A small touchscreen device needs a front frame that shows as a narrow rim, holds lens and display, and closes the case. Sizes in mm from the middle of the seam with the case: x across, y back, z up.

- Case: outline 50 x 45, radius 12. Its mouth is 46 x 41, radius 10, narrowing 1.5° a side. A rib 0.9 wide and 0.9 high runs along the middle of its bottom wall.
- Lens: 44.2 x 39.2, radius 9.1; back at y -1.1, on 0.2 tape.
- Display: 43.7 x 34.4, centre at x -1; back at y 0.2, on a 0.3 pad. Its left 2 mm is a thin ledge. An 8 wide flex wraps round that edge and folds up behind, as far right as x -4.2.
- Circuit board: front face at y 5.9.
- Four 1.4 screws from the rear at (±17.5, ±16.6), tips at y 2.4.
- Push on the lens: 10 N in the middle.

We need 10,000 a year.

The display reaches x -22.85, while the lens ends at -22.1. The ledge must therefore pass under the rim. I leave the frame open behind its left side: the ledge hooks in from the front, and the mould still needs no slide.

It is one ABS moulding, polished where it shows. The rim is 2.7 mm deep and slopes back at 31° to a rounded crest. Behind it a lip enters the case with 0.1 mm play a side. A notch over the case's rib lets it in one way up only.

A 1 mm floor carries the display. Its window for the flex is 11 mm high and ends at x -2. Beside that window 24.9 mm of floor remains, so 10 N spread evenly across it, between bosses 33.2 mm apart, gives (10 x 33.2 / 4) / (24.9 / 6) = 20 MPa, about half of yield.

Four bosses, 4.4 mm high with 1.1 mm pilot holes, land on the circuit board and take 3.5 mm of screw.

The part in build123d (millimetres):

```python
"""Bezel."""

import math
from build123d import *

WIDTH, HEIGHT, CORNER = 50, 45, 12
WALL = 2
DRAFT = 1.5  # the same as in the case's mouth
RIB_DRAFT, TALL_DRAFT = 1, 0.5
LEAD_IN, ROOT_RADIUS = 0.3, 0.4
RING_DEPTH, RING_LAND, RING_SLOPE = 2.7, 0.5, 31
RING_BLEND, RING_CREST, RING_LIP = 1, 0.8, 0.4
SEAT_INSET, SEAT_DRAFT = 2.75, 8
LENS_FRONT = -3
LENS_H = 1.9
LENS_T = 1.1
CARRIER_T, LIP_Y, LIP_PLAY = 1, 2.7, 0.1
GUIDE = (1, 2)
GUIDE_PLAY = 0.3
TAPE_T = 0.2
ADHESIVE_T = 0.15
TOUCH_T = 0.35
PANEL, PANEL_T, PANEL_PLAY, LEDGE_L, LEDGE_T = (41.7, 34.4, 7), 1.6, 0.2, 2, 1
BACKLIGHT = (PANEL[0] + LEDGE_L, *PANEL[1:])
DISPLAY_PAD_T = 0.3
SEAT_Y = LENS_FRONT + LENS_H + TAPE_T
TOUCH_Y = LENS_FRONT + LENS_T + ADHESIVE_T + TOUCH_T
PANEL_Y = TOUCH_Y + PANEL_T
POCKET_Y = PANEL_Y + DISPLAY_PAD_T
CARRIER_Y = POCKET_Y + CARRIER_T
CARRIER_END = -20.2
LEDGE_ROOM_Y = -1.3
FLEX_T = 0.15
FLEX_WRAP_X = -22.6
FLEX_WINDOW_W, FLEX_WINDOW_END, FLEX_PLAY = 11, -2, 0.2
PILOT_D = 1.1
BOSS_D = 3.2
CLEAR_D = 1.6
CASE_SCREWS = [(x, z) for x in (-17.5, 17.5) for z in (-16.6, 16.6)]
BOARD_Y = 5.9


def forward(y, x=0, z=0):
    """A plane at depth y that faces the viewer."""
    return Plane((x, y, z), x_dir=(1, 0, 0), z_dir=(0, -1, 0))


def backward(y, x=0, z=0):
    """A plane at depth y that faces the rear."""
    return Plane((x, y, z), x_dir=(-1, 0, 0), z_dir=(0, 1, 0))


def outline(inset=0):
    """Width, height and corner radius of the body's outline, set in all round."""
    return WIDTH - 2 * inset, HEIGHT - 2 * inset, CORNER - inset


def grown(size, by):
    """A rounded rectangle's sizes, set out all round."""
    return size[0] + 2 * by, size[1] + 2 * by, size[2] + by


def edges_at(shape, axis, value):
    """The edges that lie wholly at that coordinate."""
    k = "XYZ".index(axis)
    return ShapeList(e for e in shape.edges() if all(abs(tuple(e @ t)[k] - value) < 1e-4 for t in (0, 0.5, 1)))


def inner_edges(shape, y):
    """The edges round the holes of the faces at depth y."""
    faces = shape.faces().filter_by(Plane.XZ).filter_by_position(Axis.Y, y - 0.01, y + 0.01)
    return [edge for face in faces for hole in face.inner_wires() for edge in hole.edges()]


def screw_boss(plane, height):
    """A drafted boss on the plane, rounded into the wall and cored down to it by its pilot hole."""
    foot, top = BOSS_D / 2, BOSS_D / 2 - height * math.tan(math.radians(RIB_DRAFT))
    pilot, flare = PILOT_D / 2, height / 2 * math.tan(math.radians(TALL_DRAFT))
    with BuildPart() as boss:
        with BuildSketch(Plane.XZ):
            with BuildLine():
                RadiusArc((foot + ROOT_RADIUS, 0), (foot, ROOT_RADIUS), ROOT_RADIUS)
                Polyline((foot, ROOT_RADIUS), (top, height), (CLEAR_D / 2, height), (pilot + flare, height - LEAD_IN), (pilot - flare, 0), (foot + ROOT_RADIUS, 0))
            make_face()
        revolve(axis=Axis.Z)
    return plane.location * boss.part


def flex_window():
    """The opening for the folded flex, seen from the front."""
    with BuildSketch() as window:
        with Locations((FLEX_WINDOW_END, 0)):
            RectangleRounded(WIDTH / 2, FLEX_WINDOW_W, 1, align=(Align.MAX, Align.CENTER))
    return window.sketch


def ledge_room():
    """The recess behind the ring for the display's ledge and the flex that wraps round it"""
    with BuildPart() as room:
        with BuildSketch(forward(LEDGE_ROOM_Y)):
            with Locations((-LEDGE_L / 2, 0)):
                RectangleRounded(*grown(BACKLIGHT, PANEL_PLAY + LIP_PLAY))
            with Locations((FLEX_WRAP_X - LEDGE_T / 2 - FLEX_T - FLEX_PLAY, 0)):
                Rectangle(LEDGE_L, FLEX_WINDOW_W, align=(Align.MIN, Align.CENTER))
            with Locations((CARRIER_END, 0)):
                Rectangle(WIDTH, HEIGHT, align=(Align.MIN, Align.CENTER), mode=Mode.SUBTRACT)
        extrude(amount=LEDGE_ROOM_Y)
    return room.part


lip = WALL + LIP_PLAY
with BuildPart() as bezel:
    # The ring that shows
    with BuildSketch(forward(0)):
        RectangleRounded(*outline())
    extrude(amount=RING_LAND, taper=DRAFT)
    extrude(bezel.faces().sort_by(Axis.Y)[0], amount=RING_DEPTH - RING_LAND, taper=RING_SLOPE)
    fillet(edges_at(bezel, "Y", -RING_LAND), RING_BLEND)
    fillet(edges_at(bezel, "Y", -RING_DEPTH), RING_CREST)
    with BuildSketch(forward(SEAT_Y)):
        RectangleRounded(*outline(SEAT_INSET))
    extrude(amount=RING_DEPTH, taper=-SEAT_DRAFT, mode=Mode.SUBTRACT)
    fillet(inner_edges(bezel, -RING_DEPTH), RING_LIP)

    # Carrier: its lip pilots in the shell's mouth, with a notch for the guide rib, and it cradles the display
    with BuildSketch(backward(0)):
        RectangleRounded(*outline(lip))
    extrude(amount=LIP_Y, taper=DRAFT)
    chamfer(bezel.faces().sort_by(Axis.Y)[-1].edges(), LEAD_IN)
    with BuildSketch(forward(LIP_Y)):
        RectangleRounded(*outline(lip + CARRIER_T + LEAD_IN))
    extrude(amount=LIP_Y - CARRIER_Y, taper=DRAFT, mode=Mode.SUBTRACT)
    with BuildSketch(backward(0, 0, WALL - HEIGHT / 2)):
        Rectangle(GUIDE[0] + 2 * GUIDE_PLAY, GUIDE[1] + CARRIER_T + GUIDE_PLAY)
    extrude(amount=LIP_Y, taper=-RIB_DRAFT, mode=Mode.SUBTRACT)
    with BuildSketch(backward(SEAT_Y, -LEDGE_L / 2)):
        RectangleRounded(*grown(BACKLIGHT, PANEL_PLAY))
    extrude(amount=POCKET_Y - SEAT_Y, taper=RIB_DRAFT, mode=Mode.SUBTRACT)

    # The carrier is open at the left, where the display's ledge hooks under the ring and its flex comes through
    add(ledge_room(), mode=Mode.SUBTRACT)
    with BuildSketch(forward(LIP_Y)):
        with Locations((CARRIER_END, 0)):
            Rectangle(WIDTH, HEIGHT, align=(Align.MAX, Align.CENTER))
        add(flex_window())
    extrude(amount=LIP_Y, mode=Mode.SUBTRACT)

    # Bosses for the case screws
    add([screw_boss(backward(CARRIER_Y, *at), BOARD_Y - CARRIER_Y) for at in CASE_SCREWS])

result = bezel.part
```
